Design the front housing of a servo motor, 12,000 a year. It bolts the motor to a machine and carries the front bearing. Datum: mounting face z = 0, shaft end positive.

- Machine: 130 mm square, corners within 165; pilot 110 h7, 3 high; four 9 mm holes on a 145 circle at 45°. Nothing else may stand above the pilot.
- Bearing: 62 mm outside, z = -8.1 to -24.1. It carries 1,730 N radially and 490 N toward the rear.
- Bearing cover: 88.6 mm across, back at z = -4.5, four M4 screws on a 76 circle at 45°.
- Frame: joint at z = -17.5, bore 120 H6, 5 deep; four M5 threads at radius 68.5, at 60, 150, 240 and 330°. The joint is sealed to IP67 and must part without levers in service.
- Coil heads: radius 39.7 to 56.4, forward to z = -16.8. Rotor face: z = -26.5.

The shape has a plate, a deep bearing hub and an annular room for the coil heads, so I die-cast it in A380 and turn it from both sides. Pilot and bearing seat are cut from the front in one clamping, which keeps them true to each other. The spigot needs a second clamping, so the part is then held on the finished pilot and mounting face.

The hub tapers from 71 to 70 mm outside, which leaves 4.1 to 4.5 mm round the bearing and passes inside the coil heads. It ends at z = -25.7, 0.8 mm from the rotor. A 1.6 mm lip behind the bearing takes the thrust: 490 N over π × 62 × 1.6 mm² is 1.6 MPa in shear. Eight 3.5 mm ribs tie the hub to the rim.

The plate is 12 mm thick. Edge notches 8 mm deep sink the M5 heads and spring washers, 6.6 mm together, below the mounting face. The frame spigot is 4.6 mm long, with a groove for 1.5 mm O-ring cord squeezed to 1.2.

Two M5 tapped holes open on the mounting face. Screws driven through them press on the frame's end and part the joint. Cored slots and dimples thin the heavy rim and ears, which could otherwise leave voids.

The model, in build123d:

```python
"""Front flange."""

import math
from build123d import *

FLANGE_L = 17.5
STOCK = 0.5  # on cast faces that are machined
DRAFT = 1
PIN_DRAFT = 1.5
CORE_DRAFT = 2
LEAD_IN = 0.5
PLAY = 0.02  # a side, off each spigot
PITCH = {2.5: 0.45, 3: 0.5, 4: 0.7, 5: 0.8}
CLEAR = {2.5: 2.9, 3: 3.4, 4: 4.5, 5: 5.5}
DRILL_POINT = 140
SIZE, ARM, COVE_R, EDGE_R = 130, 85, 13, 1.8
SIDE_CROWN, SIDE_EDGE = 64.6, 63.2  # the sides are crowned
TIE_R = 68.5
TIE_ANGLES = (60, 150, 240, 330)
PORT_ANGLES = (120, 300)
DIAGONALS = (45, 135, 225, 315)
FRONT_BORE = 120
LEAD_CORE = 4.4
SPIGOT_L = 4.6
SEAL_LAND = 0.7
SEAL_W = 2
SEAL_DEPTH = 1.2
PLATE_T, CORNER_D, PILOT_D, PILOT_H, BOLT_CIRCLE, BOLT_HOLE = 12, 165, 110, 3, 145, 9
NOTCH_W, NOTCH_DEPTH = 12.6, 8
JACK_R, JACK_ANGLES, JACK_THREAD, JACK_SINK = 69.5, (32.5, 212.5), 5, 5.8
JACK_L, JACK_RELIEF = 7, 6.4  # the thread ends in a cored relief
RECESS_D, RECESS_FLOOR = 90, -4.7
FRONT_BEARING, FRONT_BEARING_AT = (30, 62, 16), -8.1  # 6206
FRONT_SEAT = FRONT_BEARING_AT - FRONT_BEARING[2]
HUB_END, HUB_D, LIP_D, FLANGE_ROOM = -25.7, 70, 56, [(57.4, -3, 1), (49.2, -8.5, 1.5)]
CORNER_POCKET, CORNER_POCKET_END = 7.4, -5.5  # cored into the thick corners of the joint face
RIM_SLOT_R, RIM_SLOT_W, RIM_SLOT_END, RIM_SLOTS = 62.4, 3.2, -7.5, ((14, 16), (36, 16), (68, 8))  # start and sweep of the cored slots in a quarter of the rim
DIMPLE_R, DIMPLE_ANGLES, DIMPLE_D, DIMPLE_DEPTH = 75, [a + side for a in DIAGONALS for side in (-7, 7)], 3, 3.2  # outside the bolts' seats; solid, the ears would leave voids
RIB_T, FLANGE_RIBS, FLANGE_RIB_END, FLANGE_BOSS_D, FLANGE_BOSS_END = 3.5, 8, -14, 8, -16.3
LID_SCREW_R = 38
LID_THREAD = 8.2
DOWN = (Align.CENTER, Align.CENTER, Align.MAX)


def polar(radius, angle):
    return radius * math.cos(math.radians(angle)), radius * math.sin(math.radians(angle))


def slope(length, angle):
    return abs(length) * math.tan(math.radians(angle))


def around(radius, angles, z=0):
    """Places on a circle, each with its x pointing outward."""
    return [Rot(0, 0, a) * Pos(radius, 0, z) for a in angles]


def outline(points, plane=Plane.XY):
    """A closed figure through (x, y) or (x, y, corner radius)."""
    with BuildSketch() as figure:
        Polygon(*[p[:2] for p in points], align=None)
        for x, y, radius in (p for p in points if len(p) == 3):
            fillet(figure.vertices().sort_by_distance((x, y, 0))[0], radius)
    face = figure.sketch.face()
    return plane * (face if face.normal_at().Z > 0 else -face)


def section(points):
    return outline(points, Plane.XZ)


def spigot(bore, root, way):
    """A spigot's contour from its root to its end, for that bore."""
    r, end = bore / 2 - PLAY, root + way * SPIGOT_L
    return [(r, root), (r, end - way * 0.4), (r - 0.4, end)]


def seal_groove(bore, root, way):
    """Floor radius and both flanks of the O-ring groove on that spigot."""
    return bore / 2 - SEAL_DEPTH, *sorted((root + way * SEAL_LAND, root + way * (SEAL_LAND + SEAL_W)))


def groove_section(floor, low, high):
    return section([(floor, low), (floor + 2, low), (floor + 2, high), (floor, high)])


def drill_depth(size, thread):
    return thread + 2 * PITCH[size]


def tapped(size, thread, point=DRILL_POINT):
    """A blind tapped hole below the origin, with its drilled run-out."""
    core, deep = (size - PITCH[size]) / 2, drill_depth(size, thread)
    with BuildPart() as hole:
        revolve(section([(0, 0), (size / 2, 0), (size / 2, -thread), (core, -thread), (core, -deep), (0, -deep - slope(core, 90 - point / 2))]), Axis.Z)
    return hole.part


def body_outline(inset=0.0, z=0.0):
    """The cross with its four coves and crowned sides."""
    arm, crown, edge = ARM / 2 - inset, SIDE_CROWN - inset, SIDE_EDGE - inset
    with BuildSketch() as cross:
        with BuildLine():
            right = ThreePointArc((edge, -arm), (crown, 0), (edge, arm))
            left = ThreePointArc((-edge, arm), (-crown, 0), (-edge, -arm))
            Line(right @ 1, left @ 0)
            Line(left @ 1, right @ 0)
        make_face()
        Rectangle(2 * arm, SIZE - 2 * inset)
        coves = [v for v in cross.vertices() if max(abs(v.X), abs(v.Y)) < arm + 1]
        fillet([v for v in cross.vertices() if v not in coves], EDGE_R - inset)
        fillet([v for v in cross.vertices() if max(abs(v.X), abs(v.Y)) < arm + 1], COVE_R + inset)
    return Pos(0, 0, z) * cross.sketch.face()


def notch(width, length, z):
    """A round-ended notch about the origin that opens toward +x."""
    with BuildSketch(Plane.XY.offset(z)) as shape:
        with Locations((length / 2, 0)):
            SlotCenterToCenter(length, width)
    return shape.sketch.face()


def drafted(face, amount, angle, way=(0, 0, 1)):
    """A face drawn out along way, or against it, narrowing by that angle."""
    way = Vector(way) * math.copysign(1, amount)
    return Solid.extrude_taper(face if face.normal_at().dot(way) > 0 else -face, way * abs(amount), angle)


def oblong(width, height, corner, place):
    with BuildSketch() as shape:
        RectangleRounded(width, height, corner)
    return place * shape.sketch.face()


def post(diameter, root, end, angle=CORE_DRAFT):
    """A drafted round boss or core pin, with that diameter at its end."""
    with BuildPart() as cone:
        revolve(section([(0, root), (diameter / 2 + slope(end - root, angle), root), (diameter / 2, end), (0, end)]), Axis.Z)
    return cone.part


def rib(hub, wall, floor, end):
    """A drafted rib along +x, rooted in a hub, a wall and the floor between them."""
    return drafted(oblong(wall - hub + 2, RIB_T, 0.5, Pos((hub + wall) / 2, 0, floor - math.copysign(0.5, end - floor))), end - floor + math.copysign(0.5, end - floor), CORE_DRAFT)


def core(mouth, *steps):
    """A round, drafted core that enters at z = mouth. Its flanks from the outside in: (radius where it begins, z where it ends, corner radius at its deeper end)."""
    points, start = [], mouth
    for radius, end, *corner in steps:
        ends = [(radius, start), (radius - slope(end - start, PIN_DRAFT), end)]
        deeper = abs(end - mouth) > abs(start - mouth)
        ends[deeper] += tuple(corner)
        points, start = points + ends, end
    with BuildPart() as steel:
        revolve(section(points if start == mouth else [(0, mouth), *points, (0, start)]), Axis.Z)
    return steel.part


def pins(diameter, radius, angles, root, end):
    """Core pins on a circle: leads for screw holes, or blind pockets that keep a casting's wall even."""
    return [p * post(diameter, root, end, PIN_DRAFT) for p in around(radius, angles)]


FLANGE_FRONT = [(CORNER_D / 2 + 1, 0), (PILOT_D / 2 - PLAY / 2, 0), (PILOT_D / 2 - PLAY / 2, PILOT_H - LEAD_IN), (PILOT_D / 2 - LEAD_IN, PILOT_H), (RECESS_D / 2 - 2, PILOT_H)]
FLANGE_BORE = [(RECESS_D / 2 + 0.3, PILOT_H), (RECESS_D / 2, PILOT_H - 0.3), (RECESS_D / 2, RECESS_FLOOR), (FRONT_BEARING[1] / 2 + LEAD_IN, RECESS_FLOOR),
               (FRONT_BEARING[1] / 2, RECESS_FLOOR - LEAD_IN), (FRONT_BEARING[1] / 2, FRONT_SEAT), (LIP_D / 2, FRONT_SEAT), (LIP_D / 2, HUB_END - 1)]
FLANGE_REAR = [(CORNER_D / 2, -FLANGE_L), *spigot(FRONT_BORE, -FLANGE_L, -1), (FRONT_BORE / 2 - 4, -FLANGE_L - SPIGOT_L)]


def flange_cores():
    """What the rear half of the die sinks into the plate: the mounting holes, leads for the drilled holes, and pockets where the rim is thick."""
    root = -FLANGE_L - STOCK
    with BuildSketch(Plane.XY.offset(root)) as slots:
        for start, sweep in RIM_SLOTS:
            with BuildLine(mode=Mode.PRIVATE):
                arc = CenterArc((0, 0), RIM_SLOT_R, start, sweep)
            with PolarLocations(0, 4):
                SlotArc(arc, RIM_SLOT_W)
    blades = [drafted(face, RIM_SLOT_END - root, CORE_DRAFT) for face in slots.sketch.faces()]
    return [*[blade.fillet(0.8, blade.faces().sort_by(Axis.Z)[-1].edges()) for blade in blades],
            *pins(BOLT_HOLE, BOLT_CIRCLE / 2, DIAGONALS, -PLATE_T, STOCK),
            *pins(JACK_RELIEF, JACK_R, JACK_ANGLES, root, -JACK_L),
            *pins(CORNER_POCKET, JACK_R, [a + 2 for a in PORT_ANGLES], root, CORNER_POCKET_END),
            *pins(LEAD_CORE, TIE_R, TIE_ANGLES, root, -NOTCH_DEPTH - 2),
            *pins(DIMPLE_D, DIMPLE_R, DIMPLE_ANGLES, -PLATE_T, DIMPLE_DEPTH - PLATE_T)]


def flange_bore_core():
    return core(PILOT_H + STOCK, (RECESS_D / 2 - STOCK, RECESS_FLOOR + STOCK, 1), (FRONT_BEARING[1] / 2 - STOCK, FRONT_SEAT + STOCK, 0.8), (LIP_D / 2 - STOCK, HUB_END - STOCK))


def flange_room():
    """The room for the coil ends, about the bearing's hub"""
    return core(HUB_END - STOCK, *FLANGE_ROOM, (HUB_D / 2 + STOCK, HUB_END - STOCK, 1.5))


def flange_casting():
    (wall, floor, _), (_, web, _) = FLANGE_ROOM
    with BuildSketch(Plane.XY.offset(-PLATE_T)) as plate:
        Rectangle(SIZE, SIZE)
        Circle(CORNER_D / 2, mode=Mode.INTERSECT)
        fillet(plate.vertices(), 4)
    with BuildPart() as casting:
        add(drafted(plate.sketch.face(), PLATE_T + STOCK, DRAFT))
        add(drafted(body_outline(0.05, -PLATE_T), PLATE_T - FLANGE_L - STOCK, DRAFT))
        add(post(PILOT_D + 2 * STOCK, 0, PILOT_H + STOCK))
        add(post(FRONT_BORE + 2 * STOCK, -FLANGE_L, -FLANGE_L - SPIGOT_L - STOCK))
        add(post(HUB_D + 2 * STOCK, -PLATE_T, HUB_END - STOCK))
        add(flange_room(), mode=Mode.SUBTRACT)
        with PolarLocations(0, FLANGE_RIBS):
            add(rib(HUB_D / 2, wall, floor, FLANGE_RIB_END))
        with Locations(*around(LID_SCREW_R, DIAGONALS)):
            add(post(FLANGE_BOSS_D, web + 2, FLANGE_BOSS_END))
        with Locations(*[Pos(*polar(TIE_R, a)) * Rot(0, 0, 90 * round(a / 90)) for a in TIE_ANGLES]):
            add(drafted(notch(NOTCH_W + 0.6, 12, STOCK), -NOTCH_DEPTH - STOCK, CORE_DRAFT), mode=Mode.SUBTRACT)
        add([flange_bore_core(), *flange_cores()], mode=Mode.SUBTRACT)
    return casting.part


with BuildPart() as flange:
    add(flange_casting())
    revolve(section([*FLANGE_FRONT[:-1], *FLANGE_BORE, (0, HUB_END - 1), (0, 6), (FLANGE_FRONT[0][0], 6)]), Axis.Z, mode=Mode.SUBTRACT)
    revolve(section([*FLANGE_REAR, (FLANGE_REAR[-1][0], HUB_END), (0, HUB_END), (0, -30), (CORNER_D / 2, -30)]), Axis.Z, mode=Mode.SUBTRACT)
    revolve(groove_section(*seal_groove(FRONT_BORE, -FLANGE_L, -1)), Axis.Z, mode=Mode.SUBTRACT)
    for radius, angles, hole in ((TIE_R, TIE_ANGLES, CLEAR[5]), (JACK_R, JACK_ANGLES, JACK_THREAD)):
        with Locations(*around(radius, angles)):
            Cylinder(hole / 2, FLANGE_L, align=DOWN, mode=Mode.SUBTRACT)
    with Locations(*around(JACK_R, JACK_ANGLES)):
        Cone(0, JACK_SINK / 2, JACK_SINK / 2, align=DOWN, mode=Mode.SUBTRACT)
    with Locations(*around(LID_SCREW_R, DIAGONALS, RECESS_FLOOR)):
        add(tapped(4, LID_THREAD), mode=Mode.SUBTRACT)

result = flange.part
```
